Two shafts meet at a right angle inside a robot's wrist and must turn at equal speed. The same gear serves on both.
- Datum: the point where the shafts' axes cross.
- Each shaft is 12.01 mm across, with a 4 × 10 mm key, sunk 2.5 mm, from 15.9 to 25.9 mm off the datum.
- A shim or spacer stops the gear's back at 26.5 mm. Shims set the play.
- Larger bevels turn round the same point; stay within a radius of 23 mm of the shaft's axis.
- The gears go on inside a closed chamber, where no press can back them up.
- About 6 N m at peak, both ways, at some 525 rpm, in oil.
- 3,000 a year, with no grinding of teeth.

Equal speeds at a right angle make both gears alike, with 45° pitch cones. I take 18 straight teeth of module 2, so the pitch radius is 18 mm and the heel's tip 19.4 mm, inside the 23 mm allowed. The face is 7 mm wide. At its middle, 15.5 mm from the axis, the teeth carry 6 / 0.0155 = 390 N.

Without a press, the bore must slide: it is 12.04 mm on a 12.01 mm shaft, and retaining compound fills the gap. The key alone would see 6 / 0.006 = 1,000 N on 1.5 × 6 mm, about 110 MPa.

A 22 mm hub, stepped down to 19 mm over its last 1.2 mm, reaches back to 26.5 mm, where it meets the shim or spacer and covers the key's rear end.

The blank is turned from 16MnCr5 and broached, and the tooth gaps are milled. After carburising, only the bore is ground.

The model, in build123d:

```python
"""Mitre gear."""

from collections import namedtuple
from math import acos, cos, degrees, hypot, pi, radians, sin, sqrt, tan
from build123d import *

Bevel = namedtuple("Bevel", "module count face bore hub back end")
Key = namedtuple("Key", "width length sunk form", defaults=["A"])


def polar(radius, angle, centre=(0, 0)):
    return centre[0] + radius * cos(radians(angle)), centre[1] + radius * sin(radians(angle))


LEAD_IN = 0.5
K5 = 0.01
SLIP = 0.03
PRESSURE_ANGLE, BACKLASH = 20, 0.004
KEY_4 = Key(4, 10, 2.5)
KEY_ROOM = 0.3
MITRE = Bevel(2, 18, 7, 12 + K5 + SLIP, 19, 22, 26.5)
CROSS_SHAFT_KEYS = [(KEY_4, 12, 20.9), (KEY_4, 12, 33.2)]


def figure(points, plane, corner=0):
    with BuildSketch(plane) as sketch:
        with BuildLine():
            Polyline(*points, close=True)
        make_face()
        if corner:
            fillet(sketch.vertices(), corner)
    return sketch.sketch


def spun(points, axis="Z", corner=0):
    """A solid of revolution through (radius, along the axis), with the corners off the axis rounded."""
    plane, about = {"Z": (Plane.XZ, Axis.Z), "X": (Plane.ZX, Axis.X)}[axis]
    with BuildPart() as solid:
        with BuildSketch(plane) as half:
            add(figure(points, Plane.XY))
            if corner:
                fillet([v for v in half.vertices() if v.X > 0.01], corner)
        revolve(axis=about)
    return solid.part


def flank(start, steps, outward=1):
    """(radius, z) along the steps of a turned shape, with a lead-in on each edge that stands out."""
    points = []
    for k, (d, end) in enumerate(steps):
        for z, other, way in ((start, k - 1, 1), (end, k + 1, -1)):
            rise = outward * (d - steps[other][0]) / 2 if 0 <= other < len(steps) else d
            lead = min(LEAD_IN, rise / 2.5, (end - start) / 2.5) if d else 0
            points += [(d / 2 - outward * lead, z), (d / 2, z + way * lead)][::way] if lead > 0 else [(d / 2, z)]
        start = end
    return points


def gap_flank(module, count, shift, depth=1.25):
    """One side of the gap between two involute teeth, from the root up: (radius, degrees off the gap's middle)."""
    pitch, angle = module * count / 2, radians(PRESSURE_ANGLE)
    base, root, top = pitch * cos(angle), pitch + module * (shift - depth), pitch + module * (shift + 1.05)
    at_base = (pi / 2 - 2 * shift * tan(angle) + BACKLASH / module) / count - (tan(angle) - angle)
    radii = [max(base, root) + (top - max(base, root)) * (k / 5) ** 1.5 for k in range(6)]
    points = [(r, degrees(at_base + tan(acos(base / r)) - acos(base / r))) for r in radii]
    return [(root, points[0][1])] * (root < base) + points


def tooth_gap(side):
    """A sketch of one gap about the x axis, from the points of its upper side."""
    with BuildSketch() as gap:
        with BuildLine():
            for points in (side, [(x, -y) for x, y in side]):
                Spline(*points[-6:])
                Polyline((side[0][0], 0), *points[:-5])
                Polyline(points[-1], (side[-1][0] + 1, points[-1][1]), (side[-1][0] + 1, 0))
        make_face()
    return gap.sketch


def keyway_top(key, d, _=0):
    return d / 2 - key.sunk + key.width + KEY_ROOM


def cut_keyway(key, d, z, length=80):
    with Locations((0, 0, z)):
        Box(keyway_top(key, d), key.width, length, align=(Align.MIN, Align.CENTER, Align.CENTER), mode=Mode.SUBTRACT)


def back_cone(bevel, height):
    """(radius, z) on a mitre gear's back cone, so far above the pitch cone. The cones' apex is the origin."""
    pitch = bevel.module * bevel.count / 2
    return pitch + height / sqrt(2), pitch - height / sqrt(2)


def toe_scale(bevel):
    return 1 - bevel.face / hypot(*back_cone(bevel, 0))


def bevel_flanks(bevel):
    """The outside and the inside of a mitre gear's blank, each from the toe to the hub's end."""
    heel, under = back_cone(bevel, bevel.module), back_cone(bevel, -1.6 * bevel.module)
    toe, dish = [(r * toe_scale(bevel), z * toe_scale(bevel)) for r, z in (heel, under)]
    hub = flank(bevel.back, [(bevel.hub + 3, bevel.end - 1.2), (bevel.hub, bevel.end)])[2:]
    outside = [toe, heel, (heel[0], bevel.back - LEAD_IN), (heel[0] - LEAD_IN, bevel.back), (hub[0][0], bevel.back), *hub]
    return outside, [(toe[0] - 0.3, toe[1]), (dish[0] - 0.3, dish[1]), *flank(dish[1], [(bevel.bore, bevel.end)], -1)]


def bevel_gap_side(bevel):
    """One side of a gap on the back cone: (height above the pitch cone, half width)."""
    count = bevel.count * sqrt(2)
    return [polar(r, angle, (-bevel.module * count / 2, 0)) for r, angle in gap_flank(bevel.module, count, -0.01, 1.15)]


bevel = MITRE
seat = CROSS_SHAFT_KEYS[0]

pitch = back_cone(bevel, 0)[0]
sections = [Plane((pitch * f, 0, pitch * f), (1, 0, -1), (1, 0, 1)) * tooth_gap([(x * f, y * f) for x, y in bevel_gap_side(bevel)])
            for f in (toe_scale(bevel) - 0.04, 1.16)]
with BuildPart() as gap:
    loft(sections)
outside, inside = bevel_flanks(bevel)
with BuildPart() as gear:
    add(spun(outside + inside[::-1]))
    with PolarLocations(0, bevel.count, 180 / bevel.count):
        add(gap.part, mode=Mode.SUBTRACT)
    cut_keyway(*seat)

result = gear.part
```
